We need a wheel that lets a hand lever turn a 33 mm barrel in steps, in either direction. The lever may have only 45° of swing.

The wheel runs between two cheeks 20 mm apart. A rocking pawl, 16 mm wide, pivots 54 mm from the barrel's axis; its tips are 54° wedges rounded to 2 mm. Worst torque is 400 N at 336 mm, or 134 N·m.

The barrel has a 24 mm bore and a 6 mm cross hole through both walls, on the wheel's mid-plane. Two stock 6 x 14 mm spring pins go in there from outside after the wheel is in place, and must not foul the pawl. Mud and salt are normal. Quantity is 20,000 a year, and the shop cannot cut hardened steel.

Sixteen teeth give 22.5° steps, so a 45° swing always catches one. They are symmetric, so either pawl tip can drive. Outside diameter is 65 mm and the teeth are 6 mm deep.

With the full torque at a tooth's tip, 4.1 kN × 6 mm over about 93 mm³ gives 265 MPa in bending. The flanks also take sliding and knocks, so the wheel is 42CrMo4, forged with its teeth and hardened. Rounded tips and roots and 3° of draft suit the die.

The bore is finished before hardening, at 33.3 mm, so that it still slides on the barrel after the quench. The teeth are 16 mm wide to match the pawl, and a 19 mm hub keeps them off the cheeks with 0.5 mm play each side.

The 6 mm cross hole opens into two opposite tooth gaps. Pins seated from the barrel's bore outward end at 26 mm radius, 0.5 mm under the roots.

The model, in CadQuery:

```python
"""Ratchet wheel."""

from math import atan2, cos, hypot, radians, sin, sqrt, tan
import cadquery as cq

TOOTH_DRAFT = 3
CHAMFER = 1
TEETH, WHEEL_D, WHEEL_W, TOOTH_TIP, TOOTH_FLANK = 16, 65, 16, 4.6, 8
TOOTH_H, TIP_R, ROOT_R, TOOTH_EDGE = 6, 2, 1.5, 1.2
WHEEL_BORE, HUB_D, HUB_W = 33.3, 45, 19
TOOTH = 360 / TEETH
MESH = 1.5 * TOOTH  # from the handle's line to the gap that the pawl stands in
CROSS_D = 6
CROSS_TILT = MESH


def slope(angle):
    return tan(radians(angle))


def polar(radius, angle, center=(0, 0)):
    return center[0] + radius * cos(angle), center[1] + radius * sin(angle)


def teeth_outline(height):
    """The outline of the drafted teeth at a height above the parting plane."""
    inset = height * slope(TOOTH_DRAFT)
    tip_r, root_r = WHEEL_D / 2, WHEEL_D / 2 - TOOTH_H
    normal = radians(90 - TOOTH_FLANK)  # the way that the upper flank faces
    nx, ny = cos(normal), sin(normal)
    flank = tip_r * nx + TOOTH_TIP / 2 * ny  # from the wheel's centre to the flank's line

    # centres of the roundings at the tip and at the root
    tip_x = tip_r - TIP_R
    tip = (tip_x, (flank - TIP_R - tip_x * nx) / ny)
    off = flank + ROOT_R
    along = sqrt((root_r + ROOT_R) ** 2 - off**2)
    root = (off * nx + along * ny, off * ny - along * nx)
    root_angle = atan2(root[1], root[0])

    # upper half of the tooth on the x axis, from tip to root
    tip_round, root_round = TIP_R - inset, ROOT_R + inset
    half = [
        polar(tip_round, 0, tip),
        polar(tip_round, normal / 2, tip),
        polar(tip_round, normal, tip),
        polar(-root_round, normal, root),
        polar(-root_round, (normal + root_angle) / 2, root),
        polar(root_r - inset, root_angle),
    ]
    tooth = [(x, -y) for x, y in reversed(half)] + half

    outline = cq.Workplane("XY", origin=(0, 0, height)).moveTo(*tooth[0])
    for i in range(TEETH):
        turn = radians(i * TOOTH)
        p = [polar(hypot(x, y), atan2(y, x) + turn) for x, y in tooth]
        gap = polar(root_r - inset, turn + radians(TOOTH / 2))
        following = polar(root_r - inset, turn + radians(TOOTH) - root_angle)
        outline = (
            outline.threePointArc(p[1], p[2])
            .lineTo(*p[3])
            .threePointArc(p[4], p[5])
            .lineTo(*p[6])
            .threePointArc(p[7], p[8])
            .lineTo(*p[9])
            .threePointArc(p[10], p[11])
            .threePointArc(gap, following)
        )
    return outline.close().val()


def make_wheel_forging():
    teeth = cq.Solid.makeLoft([teeth_outline(0), teeth_outline(WHEEL_W / 2)], True)
    hub = (
        cq.Workplane("XY", origin=(0, 0, WHEEL_W / 2))
        .circle(HUB_D / 2)
        .extrude((HUB_W - WHEEL_W) / 2, taper=45)
    )
    return (
        cq.Workplane(obj=teeth)
        .faces(">Z")
        .edges()
        .fillet(TOOTH_EDGE)
        .union(hub)
        .mirror("XY", union=True)
    )


cross_hole = (
    cq.Workplane("YZ")
    .circle(CROSS_D / 2)
    .extrude(WHEEL_D, both=True)
    .rotate((0, 0, 0), (0, 0, 1), 90 - CROSS_TILT)
)

wheel = (
    make_wheel_forging()
    .faces(">Z")
    .workplane(origin=(0, 0, 0))
    .cskHole(WHEEL_BORE, WHEEL_BORE + 2 * CHAMFER, 90)
    .cut(cross_hole)
)

result = wheel
```
